- Joins 24 motor coils into three phases in star, at one end of the winding; 200 a year.
- Room: a ring between a 210 mm frame bore and a 170 mm core, filled with epoxy afterwards.
- Coils stand every 15°, the first at -22.5°. Each has two round leads of 1 mm, 95.5 mm out along the coil's middle line and 2.6 mm to either side of it.
- Three supply cores of 1.5 mm² arrive from a cable at about -11°.
- Two sleeved sensor leads, 2 mm thick, pass the board 90 mm from the axis, 1.4 mm to either side of the -30° line. They must stay clear of live metal.
- 8 A continuous, 24 A for 2 s, 600 V bus, up to 130 °C.

The leads set the holes: 48 of 1.3 mm, which let 1 mm pins drop through together despite small errors in the coils. Three 2 mm holes for the supply cores lie on nearly the same circle, at -17°, -13° and 0°, on either side of the cable.

The board is a 1.6 mm FR4 ring, 208 mm outside and 174 inside, drilled and routed as usual for circuit boards. It clears the frame by 1 mm and the core by 2 mm. The holes run down the middle of its width, so at least 7.5 mm remains on each side for copper that must carry the phase current round the ring.

A 10 mm gap at -30° opens the ring. The sensor leads pass through it with about 2.6 mm to the board's edge on each side, and no pad is near them.

The part in CadQuery (millimetres):

```python
"""Winding board."""

import math
import cadquery as cq


def evenly(count, first=0):
    return [first + 360 * k / count for k in range(count)]


def polar(r, angle):
    return (r * math.cos(math.radians(angle)), r * math.sin(math.radians(angle)))


COILS = 24
GAP_ANGLE, GAP_W = -30, 10  # the winding starts and ends here, and its board is open for the sensors' leads
COIL_ANGLES = evenly(COILS, GAP_ANGLE + 180 / COILS)  # in pairs, of the phases U, W, V in turn
PIN_R = 95.5
PIN_OFFSET = 2.6
PIN_HOLE = 1.3
BOARD_D = 208
BOARD_BORE = 174
BOARD_T = 1.6
PHASE_PADS, PHASE_HOLE = {"U": -17, "V": -13, "W": 0}, 2


def lead_pair(angle):
    """The two leads of a coil, the one at the smaller angle first."""
    x, y = polar(PIN_R, angle)
    dx, dy = polar(PIN_OFFSET, angle + 90)
    return [(x + side * dx, y + side * dy) for side in (-1, 1)]


def board_blank():
    gap = (
        cq.Workplane("XY")
        .box(BOARD_D - BOARD_BORE, GAP_W, BOARD_T, centered=(True, True, False))
        .translate((PIN_R, 0, 0))
        .rotate((0, 0, 0), (0, 0, 1), GAP_ANGLE)
    )
    return cq.Workplane("XY").circle(BOARD_D / 2).circle(BOARD_BORE / 2).extrude(BOARD_T).cut(gap)


COIL_PINS = [lead_pair(a) for a in COIL_ANGLES]

board = (
    board_blank()
    .faces(">Z")
    .workplane(origin=(0, 0, 0))
    .pushPoints([p for pair in COIL_PINS for p in pair])
    .hole(PIN_HOLE)
    .faces(">Z")
    .workplane(origin=(0, 0, 0))
    .pushPoints([polar(PIN_R, a) for a in PHASE_PADS.values()])
    .hole(PHASE_HOLE)
)

result = board
```
